A bright accent is wanted on the plain black arm, of glass-filled nylon, that carries a ball launcher's head, on the side that buyers see first. It lies on the arm's flat outer face; with the turntable's axis and the arm's foot as zero, that face runs from 29 mm behind to 25 mm in front at the foot, and leans forward to a round end of 22.5 mm radius, 80 mm forward and 81 mm up, with its front edge bending at 69 mm forward and 62 mm up. A 48 mm hand knob turns on that round end, and fingers need room about it. The piece carries no load, but hands brush past it and it must not snag or come off. No screw may show, use is indoors, and 3,000 are needed each year.

The shape follows the arm: a leaning triangle with corners at −27 and 15 mm along the foot, 1.5 mm up, and sides that would meet 47 mm forward and 67 mm up. Rounding cuts that slender point back by about 21 mm, so the piece reaches 36 mm forward and 52 mm up. That keeps it inside the arm's outline, and leaves about 30 mm between the tip and the knob.

ABS takes paint well, and painting gives the bright colour. The back is flat over its whole area, so glue alone holds it and nothing shows in front. Cement for ABS doesn't hold on nylon, so the glue is a two-part epoxy, on an arm that is roughened and wiped clean there, and the back is kept free of paint.

It stands 3.5 mm proud. The first 1 mm is upright, for a clean edge against the arm; above that the sides slope in to a smaller triangle. Those slopes catch the light, let a hand slide over, and serve as draft in the mould. The tip is rounded to 5 mm, the two lower corners to 1 mm.

The piece is solid, which keeps the mould simple. Sink in the middle of the face is the risk, and the first samples should be checked for it before painting.

The model, in CadQuery:

```python
"""Near trim.

Drawn from the side: x runs forward from the turntable's axis, y is the height above the floor, with the arm's foot at 881,
and z runs outward from the launcher's middle plane, with the arm's outer face at 43.
"""

import cadquery as cq

ARM_OUT = 43
TRIM = [(-27, 882.5, 1), (15, 882.5, 1), (47, 948, 5)]
TRIM_CROWN = [(-17, 885, 1), (7, 885, 1), (36, 936, 1.5)]
TRIM_H = 3.5


def outline(corners):
    """A sketch through corners (x, y, radius)."""
    points = [(x, y) for x, y, _ in corners]
    sketch = cq.Sketch().polygon(points + points[:1])
    for x, y, radius in corners:
        sketch = sketch.vertices(cq.selectors.NearestToPointSelector((x, y, 0))).fillet(radius).reset()
    return sketch


base = cq.Workplane("XY", origin=(0, 0, ARM_OUT)).placeSketch(outline(TRIM)).extrude(1)
crown = (
    cq.Workplane("XY", origin=(0, 0, ARM_OUT + 1))
    .placeSketch(outline(TRIM), outline(TRIM_CROWN).moved(cq.Location(cq.Vector(0, 0, TRIM_H - 1))))
    .loft(ruled=True)
)

result = base.union(crown)
```
